In a belt lift, the upper idler must be drawn upward to tension the belt. This part links the idler's pin to the tensioning screws. Datum: the idler's axis on the upright's face; x is up, z is off the face.

- The pin's foot is 17.94 mm in diameter and stands on the face. The pin may move 3 mm either way.
- The pulley is 40 mm in diameter, from z = 11 to 31, and the belt passes over it at a radius of 20.3 mm.
- A fixed cap has its underside at x = 38. Two M4 screws come down through it at y = ±12.5, z = 18, and reach x = 27.
- The cap's legs leave 44 mm between them, to z = 12.
- The belt pulls the pin down with up to 1,100 N.
- Twenty a year.

The pin is held low, under the pulley, and the screws pull higher up, above it. That gives an L-shaped part, milled from 6061 and anodised.

The flat leg is 8 mm thick, 3 mm below the pulley, and 36 mm wide, 4 mm clear of the cap's legs. An 18 mm bore takes the pin's foot with 0.06 mm of play. The leg runs 15 mm below the axis, which leaves 6 mm of metal under the bore, where the pin bears.

The upright leg stands from x = 24 to 34 and is 25 mm high. It clears the belt by 3.7 mm and the cap by 4 mm, so the 3 mm of upward travel can be used. Two M4 threads run through its 10 mm.

Screws and bore are 14 mm apart in height. At the bore, 18 x 8 mm of section remains: 1,100 x 14 / 192 = 80 MPa of bending, plus 8 MPa of pull. That suits 6061-T6.

CAD program (CadQuery, mm):

```python
"""Idler yoke."""

import cadquery as cq

PIN_FOOT = 18
DRAW_Z = 18
DRAW_SCREWS_Y = (-12.5, 12.5)
DRAW_SCREW_D = 4
YOKE_XS, YOKE_W, YOKE_T, YOKE_H = (-15, 24, 34), 36, 8, 25


def make_idler_yoke():
    low, neck, top = YOKE_XS
    upright = cq.Workplane("XY", origin=(neck, 0, 0)).box(
        top - neck, YOKE_W, YOKE_H, centered=(False, True, False)
    )
    return (
        cq.Workplane("XY", origin=(low, 0, 0))
        .box(top - low, YOKE_W, YOKE_T, centered=(False, True, False))
        .union(upright)
        .copyWorkplane(cq.Workplane("XY", origin=(0, 0, YOKE_T)))
        .hole(PIN_FOOT, YOKE_T)
        .copyWorkplane(cq.Workplane("YZ", origin=(top, 0, 0)))
        .pushPoints([(y, DRAW_Z) for y in DRAW_SCREWS_Y])
        .hole(DRAW_SCREW_D, top - neck)
    )


result = make_idler_yoke()
```
